Background: a small rotor in a mower's tail carries three loose blades that trim the lawn's edge.

- Drive: a steel hub with a flat flange of Ø52, its underside being the datum. Under it a pilot of Ø12.4 reaches down 9 mm. Three M4 threads lie on radius 21; their 8 mm screws come from below.
- Blades: 35 × 18 × 0.6 mm, pivot hole 7 mm from the inner end. They are 120° apart, swing freely, and their tips run on Ø140. Their undersides lie 12 mm below the datum.
- Blade screws: M4 with a shoulder 1.2 mm high, measured up from the blade's underside, and 6.4 mm beyond it. The owner changes blades repeatedly.
- 3,000 rpm; each blade pulls outward with about 13 N. Strikes on cones and twigs, always damp.
- Quantity: 40,000 a year.

Strikes matter more than the steady 13 N, so I mould the disc in PA6-GF30, which is tough when damp.

With tips on Ø140 and 28 mm of blade beyond the pivot, the pivots lie on radius 42. The rim runs on to radius 52. The disc is dished: a 3 mm web lies flat under the hub's flange, then the wall slopes down 7.8 mm to the rim. The heads of the hub screws thus stay up inside the dish, clear of the swinging blades.

Plastic threads wouldn't last through many blade changes, so each pivot has a boss with a 5 mm hole for a metal insert, closed at the top. The rim turns up by 7 mm, and three ribs between the pivots help it to keep the outer ring flat. The underside of the rim is plain, so the blades have 0.6 mm of play on their shoulders. It parts there and is gated at the rim.

CAD program (FreeCAD, mm):

```python
"""Edge disc.

z = 0 is the underside of the blades, and z points up; the brief's datum, the underside of the hub's flange, lies at z = 12.
"""

import math
import FreeCAD as App
import Part
from FreeCAD import Vector

DRAFT = 1
EDGE_R = 70
BLADE = (35, 18, 0.6)
BLADE_HOLE = (7, 5.6)  # from the inner end, diameter
BLADE_REACH = BLADE[0] - BLADE_HOLE[0]
BLADE_SHOULDER = (5, 1.2)
DISC_CROWN = 9
DISC_T = 3
DISC_RIM = 10
DISC_SCREW_R = 21
HUB_DIAMETERS = (12.4, 52, 18)


def slope(height, angle=DRAFT):
    return abs(height) * math.tan(math.radians(angle))


def section(points):
    """A face through (radius, z) or (radius, z, corner radius) for a revolve about z."""
    spots = [Vector(p[0], 0, p[1]) for p in points]
    runs = []
    for k, p in enumerate(spots):
        if len(points[k]) == 2:
            runs.append((p,))
            continue
        radius = points[k][2]
        back = (spots[k - 1] - p).normalize()
        on = (spots[(k + 1) % len(spots)] - p).normalize()
        half = back.getAngle(on) / 2
        reach = radius / math.tan(half)
        middle = (back + on).normalize() * (radius * (1 / math.sin(half) - 1))
        runs.append((p + back * reach, p + middle, p + on * reach))
    edges = []
    for run, after in zip(runs, runs[1:] + runs[:1]):
        if len(run) == 3:
            edges.append(Part.Arc(*run).toShape())
        edges.append(Part.LineSegment(run[-1], after[0]).toShape())
    return Part.Face(Part.Wire(edges))


def peg(diameter, start, end, x):
    """A round prism at x with this diameter at the height start, which narrows toward the height end."""
    return Part.makeCone(diameter / 2, diameter / 2 - slope(end - start), end - start, Vector(x, 0, start))


def around(shape, count, first=0):
    return [shape.rotated(Vector(0, 0, 0), Vector(0, 0, 1), first + 360 * k / count) for k in range(count)]


def rib(a, b, start, end, thick=2.2):
    """A drafted rib along x from a to b, with its root at the height start."""
    wires = []
    for z, inset in ((start, 0), (end, slope(end - start, 0.6))):
        x1, x2, y = a + inset, b - inset, thick / 2 - inset
        wires.append(Part.makePolygon([Vector(x1, -y, z), Vector(x2, -y, z), Vector(x2, y, z), Vector(x1, y, z), Vector(x1, -y, z)]))
    return Part.makeLoft(wires, True, True)


def disc(cut_radius):
    pivot, low, crown = cut_radius - BLADE_REACH, BLADE_SHOULDER[1], DISC_CROWN
    rim, flat = pivot + DISC_RIM, HUB_DIAMETERS[1] / 2 + 1
    foot = min(flat + 22, pivot - 6)
    bore = HUB_DIAMETERS[0] / 2 + 0.1

    profile = section((
        (bore, crown),
        (flat, crown, DISC_T / 2),
        (foot, low),
        (rim, low),
        (rim - 0.12, low + 7),
        (rim - 2.4, low + 7),
        (rim - 2.6, low + DISC_T, DISC_T / 2),
        (foot + 0.9, low + DISC_T, DISC_T / 2),
        (flat + 0.9, crown + DISC_T),
        (bore, crown + DISC_T),
    ))
    part = profile.revolve(Vector(0, 0, 0), Vector(0, 0, 1), 360)

    pegs = around(peg(10.4, low + 1, low + 9.5, pivot), 3)
    ribs = around(rib(foot - 3, rim - 1, low + DISC_T - 0.6, low + 6), 3, 60)
    part = part.multiFuse(pegs + ribs).removeSplitter()

    holes = around(Part.makeCylinder(2.5, 7.5, Vector(pivot, 0, low)), 3)
    holes += around(Part.makeCylinder(2.2, DISC_T, Vector(DISC_SCREW_R, 0, crown)), 3, 60)
    return part.cut(holes).removeSplitter()


result = disc(EDGE_R)
Part.show(result)
```
